- The front lid over the focusing optics of a laser hardening head. It also carries the air outlet that shields the lens.
- Datum: middle of the housing's bottom edge; heights run up.
- Housing: 88 mm wide at the bottom, widening at 45° to 124 mm at height 18. Six M4 threads at ±53, heights 29, 78 and 136.
- Above sits the upper cover, 3 mm thick and 114 mm wide, fitted first. Its lower edge is at height 165, and its lowest screws are 24 mm higher. That edge must be held down, and no light may pass.
- Air outlet: a bracket with two M4 screws at ±22, height 35, and a hose union with one at the middle, height 17. About 0.3 kg hangs up to 142 mm below the bracket's screws.
- Splashes, heat and wrist motion.
- 100 a year.

Because the air outlet hangs on it, this lid needs threads and not only holes. It is 6 mm aluminium plate: three M4 threads go right through it, and a bracket screw engages over 5 mm. Thin sheet would need nuts inside the optics room.

The outline is laser-cut, 122 mm wide and 172 mm high, and follows the housing's chamfered foot just inside its edge. Six 4.5 mm holes take the housing's screws.

At the top a rebate, 3 mm deep, is milled into the back. It takes the upper cover's edge over 8 mm, with 0.3 mm to spare round it. The remaining 3 mm lip holds that edge down and closes the gap to light, and the room behind needs no more screws.

Four slots, 5 x 22 mm, are milled 4 mm deep into the front and leave a 2 mm floor. The lid is tumbled and powder coated.

The part in build123d (millimetres):

```python
"""Lower cover, lying with its back on Z = 0 and its front toward +Z. Y runs up the housing, whose bottom edge is at Y = -117."""

import math
from typing import NamedTuple
from build123d import *

X, Y, Z = Vector(1, 0, 0), Vector(0, 1, 0), Vector(0, 0, 1)
PITCH = {3: 0.5, 4: 0.7, 5: 0.8, 6: 1, 8: 1.25, 10: 1.5, 12: 1.75, 16: 2}  # ISO 261, coarse


class Holes(NamedTuple):
    """A pattern of like holes: their mouths, and the way out of the metal."""
    name: str
    at: list
    up: Vector
    d: float
    depth: float
    kind: str = "drill"  # drill, tap or ream
    blind: bool = False
    sink: float = 0  # countersink diameter
    fine: float = 0  # the pitch of a fine thread

    @property
    def pitch(self):
        return (self.fine or PITCH[self.d]) if self.kind == "tap" else 0

    @property
    def drill(self):
        return self.d - ((0.25 if self.d > 13 else 0.2) if self.kind == "ream" else self.pitch)

    @property
    def drilled(self):
        """Depth of the drill's full diameter."""
        return self.depth + self.blind * (1 if self.kind == "ream" else 2 * self.pitch)


class Cut(NamedTuple):
    """A milled face, seat or pocket: all above its floor goes. cored: how far in from its rim there is metal to remove."""
    name: str
    floor: Sketch
    up: Vector
    height: float
    cored: float = 0
    lead: float = 0  # depth of a round seat's lead-in
    stock: float = 0  # what another cut takes off above its mouth

    @property
    def mouth(self):
        """Middle and radius of a round seat, where it meets the finished face."""
        rim = self.floor.edges()[0]
        return rim.arc_center + self.up * (self.height - self.stock), rim.radius


def facing(at, up):
    across = Y if abs(up.X) > 0.9 else X
    return Plane(origin=at, x_dir=across - up * across.dot(up), z_dir=up)


def stand(at, up, turn=0):
    """The place of a round piece whose own Z points along up."""
    return Location(facing(at, up)) * Rot(0, 0, turn)


def shifted(points, by):
    return [Vector(p) + by for p in points]


def level(z):
    return Plane.XY.offset(z)


def front(x):
    """The plane at that X, for outlines in Y and Z."""
    return Plane.YZ.offset(x)


def outline(corners, plane=Plane.XY, grow=0):
    """A sketch through corners (u, v, radius), counter-clockwise; grow moves its edges outward."""
    points, runs = [Vector(c[0], c[1]) for c in corners], []
    for k, corner in enumerate(points):
        a, b = (corner - points[k - 1]).normalized(), (points[(k + 1) % len(points)] - corner).normalized()
        turn = math.atan2(a.cross(b).Z, a.dot(b))
        out, left = (a + b).normalized().cross(Z), math.copysign(1, turn)
        corner, r = corner + out * grow / math.cos(turn / 2), max(corners[k][2] + left * grow, 0) * bool(corners[k][2])
        leg = r * abs(math.tan(turn / 2))
        runs.append([corner - a * leg, corner - out * left * r * (1 / math.cos(turn / 2) - 1), corner + b * leg] if r else [corner])
    with BuildSketch(plane) as sketch:
        with BuildLine():
            for run, following in zip(runs, runs[1:] + runs[:1]):
                if len(run) > 1:
                    ThreePointArc(*run)
                if (following[0] - run[-1]).length > 1e-6:
                    Line(run[-1], following[0])
        make_face()
    return sketch.sketch


def box(u0, u1, v0, v1, radius=0):
    return [(u0, v0, radius), (u1, v0, radius), (u1, v1, radius), (u0, v1, radius)]


def both(half):
    """An outline that is symmetric about v, from its right half, bottom to top."""
    return half + [(-u, v, r) for u, v, r in reversed(half)]


def tapped(name, at, up, size, depth, blind=True, fine=0):
    return Holes(name, at, up, size, depth, "tap", blind, fine=fine)


def passing(name, at, up, size, depth, sunk=False):
    """Clearance holes to ISO 273, countersunk for ISO 10642 if sunk."""
    return Holes(name, at, up, {3: 3.4, 4: 4.5, 5: 5.5, 6: 6.6, 8: 9, 10: 11, 12: 13.5, 16: 18}[size], depth, sink=sunk * round(2.24 * size + 0.05, 1))


LEAD_ANGLE = 30
SHEET = 3
HEAD_FRONT = 150
HEAD_STEP = 56
HEAD_BOTTOM = -117
LOWER_THICK, COVER_LAP = 6, 8  # the upper cover runs on in a rebate under the lower one
LOWER_COVER = both([(43, HEAD_BOTTOM + 1, 4), (61, -98, 4), (61, HEAD_STEP, 2)])
REBATE = Cut("rebate", outline(box(-57, 57, HEAD_STEP - COVER_LAP, HEAD_STEP + 6, 4), level(SHEET), 0.3), -Z, SHEET)
LOWER_TAPS = tapped("lower cover", [(HEAD_FRONT, y, z) for y in (-53, 53) for z in (19, -39, -88)], X, 4, 8)
COVER_SLOTS = [(y, z) for y in (-53, 53) for z in (35, -23)]
OUTLET_X = HEAD_FRONT + LOWER_THICK
OUTLET_TAPS = tapped("outlet bracket", [(OUTLET_X, y, -82) for y in (-22, 22)], X, 4, LOWER_THICK, False)
UNION_Z = -100
LOWER_WORK = [*[Cut("slot", outline(box(y - 2.5, y + 2.5, z - 11, z + 11, 2.4), level(LOWER_THICK - 4)), Z, 4) for y, z in COVER_SLOTS],
              tapped("outlet bracket", [(y, z, LOWER_THICK) for x, y, z in OUTLET_TAPS.at] + [(0, UNION_Z, LOWER_THICK)], Z, 4, LOWER_THICK, False)]


def spin(points, plane=Plane.XY, mode=Mode.ADD):
    """Revolves corners (r, z) or (r, z, radius) about the plane's normal."""
    section = Plane(plane.origin, plane.x_dir, -plane.y_dir)
    revolve(outline([(*p, 0)[:3] for p in points], section), Axis(plane.origin, plane.z_dir), mode=mode)


def machined(*features):
    for f in features:
        if isinstance(f, Cut):
            extrude(f.floor, f.height, dir=f.up, mode=Mode.SUBTRACT)
            if f.lead:
                (at, r), slope = f.mouth, math.tan(math.radians(LEAD_ANGLE))
                spin([(0, -f.lead - 1), (r - slope, -f.lead - 1), (r + f.lead * slope, 0), (0, 0)], facing(at, f.up), Mode.SUBTRACT)
            continue
        r, core = f.d / 2, f.drill / 2
        mouth = [(f.sink / 2, 0), (r, r - f.sink / 2)] if f.sink else [(r, 0)]
        point = [(core, -f.depth), (core, -f.drilled)] * (f.blind and core < r) + [(0, -f.drilled - f.blind * core * math.tan(math.radians(31)))]
        tool = Solid.revolve(Face(Wire.make_polygon([(u, 0, v) for u, v in [(0, 0), *mouth, (r, -f.depth), *point]])), 360, Axis.Z)
        add([tool.moved(stand(p, f.up)) for p in f.at], mode=Mode.SUBTRACT)


def cleared(taps, thick, sunk=False):
    """The clearance holes of a piece that lies on these tapped holes."""
    return passing(taps.name, shifted(taps.at, taps.up * thick), taps.up, taps.d, thick, sunk)


def pierced(spots, d, plane=Plane.XY, thick=10):
    with BuildSketch(plane) as holes:
        with Locations(*[tuple(p)[:2] for p in spots]):
            Circle(d / 2)
    extrude(holes.sketch, thick, mode=Mode.SUBTRACT)


def pierced_for(taps, plane):
    """Clearance holes in a sheet that lies in that plane over these tapped holes."""
    pierced([plane.to_local_coords(Vector(p)) for p in taps.at], cleared(taps, 0).d)


with BuildPart() as cover:
    extrude(outline(LOWER_COVER), LOWER_THICK)
    pierced_for(LOWER_TAPS, front(0))
    machined(*LOWER_WORK, REBATE)

result = cover.part
```
